Lid of a hinged chip test socket. It carries a sprung pressure pad and a latch. Datum: chip centre, top of the base, lid shut; y toward the latch; mm.
- Hinge: 1.2 pin, fixed in the base, at y −9.9, z −1.8, between cheeks 12 apart. Base's stop: 1.8 from the axis, at 104°. Opening spring's leg: 1.35 from it, 31° upward.
- Pad: plate 16.6 × 10.7, z 0 to 1.1, rising 1.15. It hangs on a 1.2 pin at y 0, z 3.4, by lugs out to x ±6.8 that reach z 6.3. Beyond the lugs its back is hollowed down to z 0.5, at radius 2 round y 0, z 2.5, to clear bosses round the pin.
- Pad springs: four, 2.6 diameter, at (±3.2, ±2.9), 5.4 long from z 1.1; 9.7 N in all.
- Latch: 13.2 wide, on a 1.2 pin at y 8.7, z 3.3, pulling 5.3 N. Below z 1.1 it is 19 wide, with shoulders that come to rest at y 8.8; it swings 12°. Two 2.2 springs at x ±3.5, z 6.2, from y 9.1, 3.4 long.
- Room: 22 wide, up to z 11.7.
- −40 to 150 °C; 20,000 a year.

Three pins and six springs fix most of the inside, so the lid is a hollow block moulded in PEI, open toward the pad. Side slides form the pin bores and a front slide the latch's bay.

The hollow's roof lies at z 6.5, which gives the pad springs their 5.4 mm. Small spigots centre them. The roof is 1.7 mm thick. The 9.7 N load between hinge and latch bends it with about 43 N·mm, and even the roof alone, 19 mm wide, sees only 5 MPa.

The hinge bore is 1.4 mm, free on the pin. Pad and latch pins sit tight in 1.19 mm seats. Bosses leave 1.1 mm of wall round the pad pin, whose ends lie 0.8 mm below the sides.

Two ears, each 2.8 mm long, hold the latch pin, and the set-back faces below them stop the latch. The rim is relieved by 0.15 mm at the hinge end, so that the lid lands near the latch.

The model, in FreeCAD:

```python
"""Lid."""

import FreeCAD as App
import Part
from FreeCAD import Vector
import math

WIDTH = 19
FRONT = 10.2
DRAFT, PLAY = 0.6, 0.12
SLOPE = math.tan(math.radians(DRAFT))
PIN_SEAT = 1.19
PIN_BORE = 1.4
CHEEK_X = 6
SIDE_NOTCH = 6.9
HINGE = (-9.9, -1.8)
KNUCKLE_R = 1.8
KNUCKLE_X = 3
LID_H, LID_REAR, LID_WALL_Y, LID_R, EDGE_R = 8.2, -7, 6.8, 1.2, 0.3
EAR_X, EAR_Z = 6.7, 1.7
RIM_RELIEF = 0.15  # at the hinge end, so that the lid lands by the latch
STEP_Z, HOLLOW, ROOF_Z, PIN_BOSS_R = 2.35, (14, 9.2), 6.5, 1.7
PAD = (16.6, 10.7)
PAD_PIN = (0, 3.4)
PAD_PIN_L = 17.4
LATCH_PIN = (8.7, 3.3)
HOOK_Y = 8.8
COIL_WIRE = 0.4
COIL_R = 1.15
LID_LEG, LID_LEG_ANGLE = 3.4, 31
LATCH_SPRING = dict(wire=0.3, outer=2.2, active_coils=5, free_length=4.65, fitted_length=3.4)
PAD_SEATS = [(x, y) for x in (-3.2, 3.2) for y in (-2.9, 2.9)]
LATCH_SEATS, LATCH_SEAT_Y = [(-3.5, 6.2), (3.5, 6.2)], 9.1


def from_hinge(angle, along, aside):
    """The point that lies `along` from the hinge in a direction, and `aside` to the left of it."""
    c, s = math.cos(math.radians(angle)), math.sin(math.radians(angle))
    return HINGE[0] + along * c - aside * s, HINGE[1] + along * s + aside * c


def across(x0, x1, *points):
    """A side profile, extruded from x0 to x1."""
    corners = [Vector(x0, y, z) for y, z in points]
    return Part.Face(Part.makePolygon(corners + corners[:1])).extrude(Vector(x1 - x0, 0, 0))


def pin(x0, x1, centre, radius):
    """A cylinder along X, from x0 to x1."""
    return Part.makeCylinder(radius, x1 - x0, Vector(x0, *centre), Vector(1, 0, 0))


def round_corner(shape, y, z, radius):
    """Fillet the edge that runs along X through (y, z)."""
    edges = [e for e in shape.Edges
             if math.hypot(e.CenterOfMass.y - y, e.CenterOfMass.z - z) < 1e-4]
    return shape.makeFillet(radius, edges)


def rounded_rectangle(length, width, radius, z):
    """A wire round the Z axis, at height z."""
    x, y = length / 2 - radius, width / 2 - radius
    arcs = [Part.makeCircle(radius, Vector(cx, cy, z), Vector(0, 0, 1), start, start + 90)
            for cx, cy, start in ((x, y, 0), (-x, y, 90), (-x, -y, 180), (x, -y, 270))]
    edges = []
    for arc, following in zip(arcs, arcs[1:] + arcs[:1]):
        edges += [arc, Part.makeLine(arc.Vertexes[-1].Point, following.Vertexes[0].Point)]
    return Part.Wire(edges)


half, lean = WIDTH / 2, LID_H * SLOPE
throat, back = HINGE[0] + KNUCKLE_R, HINGE[0] - KNUCKLE_R

lid = across(-half, half, (LID_REAR, RIM_RELIEF), (SIDE_NOTCH / 2, 0), (HOOK_Y, 0), (HOOK_Y, EAR_Z),
             (FRONT - PLAY, EAR_Z), (FRONT - PLAY - lean, LID_H), (LID_REAR + lean, LID_H))
lid = round_corner(lid, LID_REAR + lean, LID_H, LID_R)
lid = round_corner(lid, FRONT - PLAY - lean, LID_H, 0.5)
lid = lid.makeFillet(EDGE_R, [e for e in lid.Edges
                              if abs(abs(e.CenterOfMass.x) - half) < 1e-4 and e.CenterOfMass.z > 2 * EAR_Z])
lid = lid.cut(across(-EAR_X, EAR_X, (LID_WALL_Y, 0), (FRONT, 0), (FRONT, LID_H), (LID_WALL_Y, LID_H)))

# Knuckles on their arms
outline = Part.makePolygon([Vector(KNUCKLE_X, y, z) for y, z in (
    (throat, HINGE[1]), (throat, HINGE[1] / 2), (LID_REAR - 0.4, 2 * RIM_RELIEF),
    (LID_REAR + 0.5, 2 * RIM_RELIEF), (LID_REAR + 0.5, 5), (back, 1.4), (back, HINGE[1]))])
knuckle = Part.Arc(Vector(KNUCKLE_X, back, HINGE[1]), Vector(KNUCKLE_X, HINGE[0], HINGE[1] - KNUCKLE_R),
                   Vector(KNUCKLE_X, throat, HINGE[1])).toShape()
arm = Part.Face(Part.Wire(outline.Edges + [knuckle])).extrude(Vector(CHEEK_X - PLAY - KNUCKLE_X, 0, 0))
arm = round_corner(arm, throat, HINGE[1] / 2, 1.2)
lid = lid.fuse([arm, arm.mirror(Vector(0, 0, 0), Vector(1, 0, 0))]).removeSplitter()

# Ledge on which the hinge spring's leg bears
lip, root = (from_hinge(LID_LEG_ANGLE, LID_LEG + more, COIL_R + COIL_WIRE / 2) for more in (-0.8, 1.2))
lid = lid.fuse(across(-KNUCKLE_X, KNUCKLE_X, lip, root, (root[0], 3.5), (lip[0], 2))).removeSplitter()
length, width = PAD[0] + 3 * PLAY, PAD[1] + 3 * PLAY
lid = lid.cut(Part.makeBox(length, width, STEP_Z, Vector(-length / 2, -width / 2, 0)))

# Hollow behind the pad, bosses round the pad pin, spring spigots and the latch springs' seats
inset = (ROOF_Z - STEP_Z) * SLOPE
lid = lid.cut(Part.makeLoft([
    rounded_rectangle(HOLLOW[0], HOLLOW[1], 1, STEP_Z),
    rounded_rectangle(HOLLOW[0] - 2 * inset, HOLLOW[1] - 2 * inset, 1 - inset, ROOF_Z)], True, True))
lid = lid.fuse([pin(HOLLOW[0] / 2, half, PAD_PIN, PIN_BOSS_R),
                pin(-half, -HOLLOW[0] / 2, PAD_PIN, PIN_BOSS_R)]).removeSplitter()
lid = lid.fuse([Part.makeCone(0.8, 0.95, 1, Vector(x, y, ROOF_Z - 1)) for x, y in PAD_SEATS]).removeSplitter()
for x, z in LATCH_SEATS:
    lid = lid.cut(Part.makeCylinder(LATCH_SPRING["outer"] / 2 + PLAY, LATCH_SPRING["fitted_length"],
                                    Vector(x, LATCH_SEAT_Y, z), Vector(0, -1, 0)))
for centre, diameter in ((HINGE, PIN_BORE), (PAD_PIN, PIN_SEAT), (LATCH_PIN, PIN_SEAT)):
    lid = lid.cut(pin(-half - 1, half + 1, centre, diameter / 2))
for x in (-half, half):
    lid = lid.cut(pin(x - (WIDTH - PAD_PIN_L) / 2, x + (WIDTH - PAD_PIN_L) / 2, PAD_PIN, 0.85))

result = lid.removeSplitter()
Part.show(result)
```
